- Centres a gripper on a robot's tool flange while it is being bolted on, and keeps it central when grippers are changed.
- Tool flange, above: recess 80 mm in diameter, 6 mm deep.
- Gripper plate, below: recess 80 mm in diameter, 5 mm deep, with a 60 mm hole through its middle.
- The two faces must close fully on each other.
- Six M10 screws and a dowel outside the recesses carry load and torque. The dowel is pressed into the tool flange and stands 10 mm below its face.
- The gripper weighs about 72 kg and is raised from below by a lifting table, so it arrives a little off centre.
- One per gripper: 120 a year.

Both parts have a recess and neither has a spigot, so a loose ring joins them. The gripper plate can then stay flat, and a worn ring is replaced on its own.

I turn it to 79.92 mm, 0.08 mm under the recesses, so it slides in by hand and still centres far more closely than bags need. It is 10.5 mm long against 11 mm of total depth. The missing 0.5 mm makes sure that the faces close before the ring touches bottom.

The dowel reaches 10 mm down and the ring only 5.5 mm up, so the dowel has to be guided into its hole first. A 1 mm chamfer at each outer edge of the ring then lets 72 kg find its way in when it is still swung slightly about the dowel. The bore is 60 mm, in line with the hole below, which leaves a 10 mm wall that won't go oval when knocked.

C45 resists burring over many changes. The ring is turned and bored from tube in one chucking, parted off and faced, then blackened.

The part in build123d (millimetres):

```python
"""Centring ring."""

from build123d import *

LEAD_IN = 1  # chamfer on both outer edges
TOOL_PILOT = 80
TOOL_PILOT_H = 6
GRIP_PILOT_H = 5
GRIP_WAY = 60


def outline(*corners, mode=Mode.ADD):
    """A polygon in the sketch; a corner's third number is its radius."""
    face = Face(Wire.make_polygon([c[:2] for c in corners]))
    for x, y, radius in (c for c in corners if len(c) == 3):
        face = face.fillet_2d(radius, face.vertices().sort_by_distance((x, y, 0))[:1])
    add(face, mode=mode)


def turned(profile, mode=Mode.ADD):
    """Revolves (radius, z) points about Z."""
    with BuildSketch(Plane.XZ) as section:
        outline(*profile)
    revolve(section.sketch, Axis.Z, mode=mode)


def centring_profile():
    r, bore, top, c = TOOL_PILOT / 2 - 0.04, GRIP_WAY / 2, GRIP_PILOT_H + TOOL_PILOT_H - 0.5, LEAD_IN
    return [(bore, 0), (r - c, 0), (r, c), (r, top - c), (r - c, top), (bore, top)]


with BuildPart() as ring:
    turned(centring_profile())

result = ring.part
```
